An ultraviolet tube shines on the floor through the belly of a cleaning robot. This part closes the opening in front of it.

Datum: the belly's outer face, at the middle of the opening.
- Opening 18.1 x 36.1 mm, corner radius 0.8, in a wall 2.4 mm thick.
- The lamp's flat foot, 22 x 33 mm, is screwed down 4 mm above the datum. Its screw bosses begin 13 mm either side of the middle.
- The tube is 4 mm across and lies along the opening, its axis 7 mm up.
- Must pass ultraviolet, and blur the tube's outline.
- Nothing may stand below the outer face.
- Takes a 20 N thumb push when the belly is wiped.
- Should need no fasteners of its own.
- 100,000 a year.

Passing ultraviolet settles the material: a grade of acrylic made for it, moulded so that optics and fixing come in one shot.

- The body is 18 x 36 mm and sits flush in the opening.
- A flange 1.6 mm thick reaches 1.8 mm past each long side. It fills the space between the 2.4 mm wall and the lamp's foot at 4 mm, so the lamp traps the window.
- The pane is 1.9 mm thick. Five flutes, 0.4 mm deep, run along the outer face, and eleven low ribs cross the inner one. Crossed like this, they scatter the light both ways.
- Under the flutes 1.5 mm is left. A 20 N push across the 14.8 mm span, taken by a strip 15 mm wide, gives 74 N mm / 5.6 mm³, or 13 MPa. That is well within acrylic's strength.

CAD program (build123d, mm):

```python
"""Lamp window. Of an acrylic that passes ultraviolet."""

from build123d import *

DRAFT = 0.6
WALL = 2.4
LAMP_W = 18
LAMP_L = 36


def rect(x0, x1, y0, y1, radius=0):
    with BuildSketch() as sketch:
        with Locations(((x0 + x1) / 2, (y0 + y1) / 2)):
            RectangleRounded(abs(x1 - x0), abs(y1 - y0), radius) if radius else Rectangle(abs(x1 - x0), abs(y1 - y0))
    return sketch.sketch


def drafted(profile, start, end, draft=DRAFT, on=Plane.XY):
    """A sketch, true to size at start, extruded to end; its sides lean in by the draft."""
    way, solids = Vector(0, 0, end - start), []
    for face in profile.faces():
        solid = Solid.extrude(Pos(0, 0, start) * face, way)
        if draft:
            sides = [f for f in solid.faces() if abs(f.normal_at().Z) < 0.5]
            solid = solid.draft(sides, Plane((0, 0, start), z_dir=way), draft)
        solids.append(on.location * solid)
    return Part(solids)


def pad(profile, start, end, draft=DRAFT, on=Plane.XY):
    add(drafted(profile, start, end, draft, on))


def pocket(profile, start, end, draft=DRAFT, on=Plane.XY):
    add(drafted(profile, start, end, draft, on), mode=Mode.SUBTRACT)


def lamp_outline(gap=0):
    return rect(-LAMP_W / 2 - gap, LAMP_W / 2 + gap, -LAMP_L / 2 - gap, LAMP_L / 2 + gap, 0.8)


with BuildPart() as window:
    pad(lamp_outline(), WALL, 0)
    pad(rect(-LAMP_W / 2 - 1.8, LAMP_W / 2 + 1.8, -LAMP_L / 2 + 3, LAMP_L / 2 - 3), WALL, WALL + 1.6, 3)
    pocket(lamp_outline(-1.6), WALL + 1.6, 1.9, 3)
    for k in range(-2, 3):  # flutes along the tube, and ribs across it on the inner face
        pocket(rect(3 * k - 0.6, 3 * k + 0.6, -LAMP_L / 2 + 2, LAMP_L / 2 - 2), 0, 0.4, 40)
    for k in range(-5, 6):
        pad(rect(-LAMP_W / 2 + 1.4, LAMP_W / 2 - 1.4, 2.8 * k - 0.7, 2.8 * k + 0.7), 1.9, 2.3, 40)

result = window.part
```
